- Holds an air cylinder's end cap on its barrel, and also offers the customer's M8 mounting thread at the same spot.
- Datum: the cap's outer face. A 12.5 mm bore runs 24.5 mm deep to a flat seat, then an 8.5 mm hole runs to the barrel at 30.5 mm.
- The aluminium barrel is threaded M8 for 21 mm from there.
- The customer's M8 screws come in from the face, up to 17 mm deep. Nothing may stand above the face.
- Air at 1.0 MPa pulls with 780 N per bolt; the joint must stay shut at 1.5 MPa.
- It is tightened from the face, with 10 N m, on medium thread locker in the barrel's thread.
- Indoor factory air, -20 to 70 °C.
- Eight per cylinder, 160,000 a year.

At 160,000 a year, a plain round shape with a long head suits cold heading, followed by thread rolling and tapping. Boron steel 23MnB4 is hardened afterwards to class 8.8.

The head is 12 mm across and 24 mm long, so it ends 0.5 mm below the cap's face. The 24 mm shank passes 6 mm of cap and reaches 18 mm into the barrel, which spreads the load over the soft aluminium thread.

The key socket must let the customer's screw through, so it is 8.1 mm across flats and 4 mm deep. The M8 thread lies below it and is tapped to 19 mm from the face, for 17 mm of full depth. The hole ends 2.9 mm above the head's underside.

With 10 N m the bolt clamps with about 6,250 N, eight times the air's pull. That is 171 MPa in the shank. Undoing the customer's screw also turns the bolt toward loose; the thread locker is there to hold it, so it must not be left out.

CAD program (FreeCAD, mm):

```python
"""Cap bolt. z = 0 under the head; the shank points to -z."""

import math
import FreeCAD as App
import Part
from FreeCAD import Vector

BOLT_SEAT_Z = 24.5
BOLT_D = 8
BOLT_CORE_D = 6.8
BOLT_HEAD_D, BOLT_HEAD_L, BOLT_KEY, BOLT_KEY_L = 12, 24, 8.1, 4
MOUNT_THREAD_L = 17  # full thread, from the cap's face
MOUNT_TAP_L = MOUNT_THREAD_L + 2  # the tap's lead runs on past it
BOLT_NECK_R, BOLT_SEAT_R, BOLT_CROWN_R, BOLT_PUNCH_ANGLE = 0.2, 0.3, 0.5, 160
BOLT_HOLE_L = 20.5
BOLT_SHANK_L = 24
BOLT_TIP = 0.8


def tan(degrees):
    return math.tan(math.radians(degrees))


def drill_point(d, angle=140):
    return d / 2 / tan(angle / 2)


def turned(points, rounds=()):
    """A solid turned about Z from (radius, height) points; rounds: (point, radius) for each corner that is rounded."""
    corners = [Vector(r, 0, z) for r, z in points]
    profile = Part.Face(Part.makePolygon(corners + corners[:1]))
    solid = profile.revolve(Vector(0, 0, 0), Vector(0, 0, 1), 360)
    for (r, z), radius in rounds:
        edges = [
            e for e in solid.Edges
            if isinstance(e.Curve, Part.Circle)
            and abs(e.Curve.Radius - r) < 1e-5
            and abs(e.Curve.Center.z - z) < 1e-5
        ]
        solid = solid.makeFillet(radius, edges)
    return solid


head, shank, top = BOLT_HEAD_D / 2, BOLT_D / 2, BOLT_HEAD_L
thread_end = BOLT_SEAT_Z - MOUNT_TAP_L
bolt = turned([
    (0, -BOLT_SHANK_L), (shank - BOLT_TIP, -BOLT_SHANK_L), (shank, BOLT_TIP - BOLT_SHANK_L), (shank, 0), (head, 0), (head, top), (shank, top),
    (shank, thread_end), (BOLT_CORE_D / 2, thread_end), (BOLT_CORE_D / 2, top - BOLT_HOLE_L), (0, top - BOLT_HOLE_L - drill_point(BOLT_CORE_D, BOLT_PUNCH_ANGLE)),
], [((shank, 0), BOLT_NECK_R), ((head, 0), BOLT_SEAT_R), ((head, top), BOLT_CROWN_R)])

key_r = BOLT_KEY / 2 / math.cos(math.radians(30))  # to a corner
corners = [
    Vector(key_r * math.cos(math.radians(60 * i)), key_r * math.sin(math.radians(60 * i)), top)
    for i in range(6)
]
key = Part.Face(Part.makePolygon(corners + corners[:1])).extrude(Vector(0, 0, -BOLT_KEY_L))

result = bolt.cut(key).removeSplitter()
Part.show(result)
```
